Forty of these stand in a circle inside a robot-joint reducer, and two lobed discs roll against them. Each lies loose in a ground groove of 8 mm diameter, which wraps a little under half of it, and should turn there instead of sliding against the lobes. Bearing rings close the 28 mm long space at both ends. The most loaded one takes about 0.9 kN from each disc in turn at rated torque and five times that in an emergency stop, in grease. Play between groove, pin and lobe appears directly as lost motion of the joint, where microns count. The yearly need is 120,000.

Rolling contact under 4.5 kN in a stop calls for bearing steel, hardened through. I use 100Cr6 at 62 HRC.

The pin is a plain cylinder, which suits 120,000 a year. It is cropped from wire, squared in one blow, hardened and ground centreless. The diameter is 7.992 mm, so the pin has 0.008 mm in its groove: enough for grease and for turning, little enough for the lost motion. Grinding alone will not hold that on every piece, so the pins are sorted in steps of 0.002 mm and each housing gets one matched grade.

At 27.8 mm the pin has 0.2 mm of end play between the bearing rings, which hold it in without any fastening. Chamfers of 0.5 mm at both ends lead it into the groove and keep a sharp edge off the rings.

CAD program (FreeCAD, mm):

```python
"""Ring pin."""

import FreeCAD as App
import Part
from FreeCAD import Vector

EDGE = 0.5  # chamfer of edges
PIN_D, PIN_L = 7.992, 27.8  # sorted in steps of 0.002, and matched to each housing and its discs

pin = Part.makeCylinder(PIN_D / 2, PIN_L, Vector(0, 0, -PIN_L / 2))
pin = pin.makeChamfer(EDGE, [e for e in pin.Edges if isinstance(e.Curve, Part.Circle)])

result = pin
Part.show(result)
```
